The receiver of a toy quadcopter works at 2.4 GHz and must hear its handset at 50 m. It needs an aerial on the circuit board, under a plastic lid. Measure from the board's top face at the aerial's hole.

- Hole: 0.8 mm across, through a board 0.8 mm thick, soldered underneath.
- Free direction: one straight line from the hole, 26 mm long.
- Lid: its inside is at least 7.1 mm above the board from 3 to 26 mm out.
- Parts under that line stand up to 1.8 mm high, with loose leads among them, so the aerial should keep well above them and not short on anything it touches.
- Knocks reach about 40 times gravity.
- Yearly need: 200,000, at the lowest cost that works.

A quarter wave at 2.44 GHz is 300 / 2.44 / 4 = 30.7 mm, too long to stand upright under the lid. So the wire rises 6.5 mm and then runs level to 25.5 mm from the hole. With a bend of 3 mm radius the path is 6.5 + 25.5 − 1.3 = 30.7 mm.

It is enamelled copper, 0.6 mm thick, cut and bent once. The enamel keeps it from shorting on a stray lead, but solder does not take on it. So the enamel is the solderable polyurethane kind, and the tail is tinned in hot solder, at about 390 °C, before it goes into the board. This thickness drops easily into the 0.8 mm hole and holds itself up: at 40 times gravity the free end moves about 0.15 mm, and 0.3 mm is left to the lid. The tail goes 1.3 mm down, which leaves 0.5 mm below the board for solder. The length is to be trimmed on samples, since lid and leads shift the tuning.

The part in build123d (millimetres):

```python
"""Antenna."""

from build123d import *

ANTENNA_D = 0.6
ANTENNA_BEND = 3
ANTENNA_TAIL = 1.3
ANTENNA_RISE = 6.5
ANTENNA_SPAN = 25.5

with BuildPart() as antenna:
    with BuildLine():
        FilletPolyline((0, 0, -ANTENNA_TAIL), (0, 0, ANTENNA_RISE), (ANTENNA_SPAN, 0, ANTENNA_RISE), radius=ANTENNA_BEND)
    with BuildSketch(Plane.XY.offset(-ANTENNA_TAIL)):
        Circle(ANTENNA_D / 2)
    sweep()

result = antenna.part
```
